This plate is the floor of a syringe drive's frame. Distances run back from the drive's front face, and sideways from its middle plane.

At 25.4 mm it holds a bearing unit (21 mm spigot, four M2.5 screws on a 26.5 mm circle, at 45°) that brings in 150 N downward, 400 N up or down at a stall, and for a moment up to 1.2 kN up or down if the drive hits an end stop. At 82.7 a 0.45 kg stepper stands on top, shaft down: 38.1 pilot, M5 threads on a 47.14 square, 2 mm of fore-and-aft travel for its belt. A rail support stands at -26.25: 3 mm dowels at 11 and 35, M2.5 screws at 18.5 and 30.

Around it, all M2.5: front plate, rear face at 6.35, screws ±22, 3 mm dowels ±16; side panels at -29.5 and +31, screws at 25.3 and 95.3; rear foot below, screws at 117.4, sideways 0 and ±22. We need 500 a year.

The screw's bearing and the rail support both stand on this plate, so their relative position is its main accuracy. I mill it from 6061 flat bar and cut the bearing seat, the support's dowel holes and the motor's opening in one set-up.

It is 6.35 mm thick. The side panels and the front plate screw into its edges, and an M2.5 thread there keeps 1.9 mm of metal above and below. The bearing unit's flange rests on top, so the working thrust presses it onto the plate and doesn't pull on its four threads. Filling the syringe lifts the unit with some 30 N, and it pulls hard only at the lower end stop: 100 N a thread at a stall and 300 N in a hit, which M2.5 through 6.35 mm of 6061 carries easily.

The motor's opening is a slot 38.3 mm across and 2 mm longer, which guides the pilot while the belt is tensioned. Two slots at opposite corners, 5.5 mm wide, take its screws. Screws for the rear foot are sunk from above and those for the rail support from below, so both faces stay flat where parts seat.

CAD program (FreeCAD, mm):

```python
"""Base. Its underside is z = 0."""

import math
import FreeCAD as App
import Part
from FreeCAD import Vector

DEPTH = 120.6
WIDTH = 65
PLATE = 6.35  # front plate, base and rear foot
FOOT_H = 26
SIDE_T = 3
NEAR_Y = SIDE_T - WIDTH / 2  # inner face of the side plate
GUARD_T = 1.5
FAR_Y = WIDTH / 2 - GUARD_T  # inner face of the guard
BASE_MID = FOOT_H + PLATE / 2
FRAME_M = 2.5  # thread of the frame's screws
FRAME_TAP = 7  # thread depth for the frame's screws
SINK_D = 5.7  # countersink for ISO 10642 M2.5
BASE_EDGE_SCREWS = [(-DEPTH / 2 + s * 35, BASE_MID) for s in (1, -1)]
BASE_SCREW_Y = 22
BASE_DOWEL_Y = 16
DOWEL_D = 3
DOWEL_DEEP = 6.5
DOWEL_FIT = 0.02  # reamed so much under to hold a pin, and over to slip on it
FOOT_X = PLATE / 2 - DEPTH
FOOT_SCREW_Y = (-22, 0, 22)
LEAD_IN = 0.4  # chamfer on bores, spigots and shaft ends
SCREW_X = -25.4
SUPPORT_T = 6.5
SUPPORT_Y = NEAR_Y + SUPPORT_T / 2
SUPPORT_SCREWS = [(x, SUPPORT_Y) for x in (-18.5, -30)]  # into the support's lower end
LOWER_DOWELS = [(x, SUPPORT_Y) for x in (-11, -35)]
HOUSING_D = 21
HOUSING_PCD = 26.5
HOUSING_SCREWS = [(HOUSING_PCD / 2 * math.cos(math.radians(a)), HOUSING_PCD / 2 * math.sin(math.radians(a))) for a in range(45, 360, 90)]
CENTRES = 57.3
MOTOR_X = SCREW_X - CENTRES
MOTOR_TRAVEL = 2  # for belt tension
SHAFT_D = 6.35
PLUNGER_MOTOR = dict(side=56.4, length=41, flange=5, front=11, rear=12, notch=18.8, flat=15, pattern=47.14, thread=5, pilot=38.1, boss=1.6, shaft=21, shaft_d=SHAFT_D)
MOTOR_SCREWS = [(MOTOR_X + s * PLUNGER_MOTOR["pattern"] / 2, s * PLUNGER_MOTOR["pattern"] / 2) for s in (-1, 1)]
MOTOR_OPENING = PLUNGER_MOTOR["pilot"] + 0.2
PITCH = {2: 0.4, 2.5: 0.45, 3: 0.5, 4: 0.7, 5: 0.8}
CORE = {2: 1.6, 2.5: 2.05, 3: 2.5, 4: 3.3}
CLEAR = {2: 2.4, 2.5: 2.9, 3: 3.4, 4: 4.5, 5: 5.5}
UP = Vector(0, 0, 1)
DOWN = Vector(0, 0, -1)
NEAR = Vector(0, -1, 0)
FAR = Vector(0, 1, 0)
FORWARD = Vector(1, 0, 0)


def turned(*profile):
    """A solid of revolution about z, through the points (radius, z)."""
    points = [Vector(r, 0, z) for r, z in profile]
    face = Part.Face(Part.makePolygon(points + points[:1]))
    return face.revolve(Vector(0, 0, 0), Vector(0, 0, 1), 360)


def drill_point(d):
    return d / 2 / math.tan(math.radians(59))


def pilot_depth(m, depth):
    """The tapping drill goes two pitches deeper than the thread."""
    return depth + 2 * PITCH[m]


def tapped(m, depth):
    """Room of a blind tapped hole, down from z = 0."""
    r, deep = CORE[m] / 2, pilot_depth(m, depth)
    return turned((0, 0), (m / 2, 0), (m / 2, -depth), (r, -depth), (r, -deep), (0, -deep - drill_point(CORE[m])))


def countersunk(depth):
    """Room of a countersunk hole for a frame screw, down from z = 0."""
    top, r = SINK_D / 2, CLEAR[FRAME_M] / 2
    return turned((0, 0), (top, 0), (r, r - top), (r, -depth), (0, -depth))


def dowel_hole(d=DOWEL_D, depth=DOWEL_DEEP):
    """Room of a blind reamed hole that slips on a dowel, down from z = 0."""
    r, pilot, deep = (d + DOWEL_FIT) / 2, d - 0.2, depth + 0.6
    return turned((0, 0), (r + 0.3, 0), (r, -0.3), (r, -depth), (pilot / 2, -depth), (pilot / 2, -deep), (0, -deep - drill_point(pilot)))


def slot(x, y, travel, d):
    """Room of a slot along x through the plate, centred on (x, y)."""
    h, r = travel / 2, d / 2
    a, b = Vector(x - h, y - r, 0), Vector(x + h, y - r, 0)
    c, e = Vector(x + h, y + r, 0), Vector(x - h, y + r, 0)
    wire = Part.Wire([
        Part.makeLine(a, b),
        Part.Arc(b, Vector(x + h + r, y, 0), c).toShape(),
        Part.makeLine(c, e),
        Part.Arc(e, Vector(x - h - r, y, 0), a).toShape(),
    ])
    return Part.Face(wire).extrude(Vector(0, 0, PLATE))


def cut(piece, room, way, *points):
    """Takes the room out of the piece at each point, its mouth facing that way."""
    turn = App.Rotation(Vector(0, 0, 1), way)
    for p in points:
        piece = piece.cut(room.transformed(App.Placement(Vector(*p), turn).toMatrix()))
    return piece


base = Part.makeBox(DEPTH - PLATE, FAR_Y - NEAR_Y, PLATE, Vector(-DEPTH, NEAR_Y, 0))
base = base.cut(slot(MOTOR_X, 0, MOTOR_TRAVEL, MOTOR_OPENING))
for x, y in MOTOR_SCREWS:
    base = base.cut(slot(x, y, MOTOR_TRAVEL, CLEAR[PLUNGER_MOTOR["thread"]]))

base = base.cut(Part.makeCylinder(HOUSING_D / 2, PLATE, Vector(SCREW_X, 0, 0)))
base = base.cut(Part.makeCone(HOUSING_D / 2, HOUSING_D / 2 + LEAD_IN, LEAD_IN, Vector(SCREW_X, 0, PLATE - LEAD_IN)))
for x, y in HOUSING_SCREWS:
    base = base.cut(Part.makeCylinder(FRAME_M / 2, PLATE, Vector(SCREW_X + x, y, 0)))
for x, y in LOWER_DOWELS:
    base = base.cut(Part.makeCylinder((DOWEL_D - DOWEL_FIT) / 2, PLATE, Vector(x, y, 0)))

base = cut(base, countersunk(PLATE), UP, *[(FOOT_X, y, PLATE) for y in FOOT_SCREW_Y])
base = cut(base, countersunk(PLATE), DOWN, *[(x, y, 0) for x, y in SUPPORT_SCREWS])
base = cut(base, tapped(FRAME_M, FRAME_TAP), NEAR, *[(x, NEAR_Y, PLATE / 2) for x, z in BASE_EDGE_SCREWS])
base = cut(base, tapped(FRAME_M, FRAME_TAP), FAR, *[(x, FAR_Y, PLATE / 2) for x, z in BASE_EDGE_SCREWS])
base = cut(base, tapped(FRAME_M, FRAME_TAP), FORWARD, *[(-PLATE, s * BASE_SCREW_Y, PLATE / 2) for s in (-1, 1)])
base = cut(base, dowel_hole(), FORWARD, *[(-PLATE, s * BASE_DOWEL_Y, PLATE / 2) for s in (-1, 1)])

result = base
Part.show(result)
```
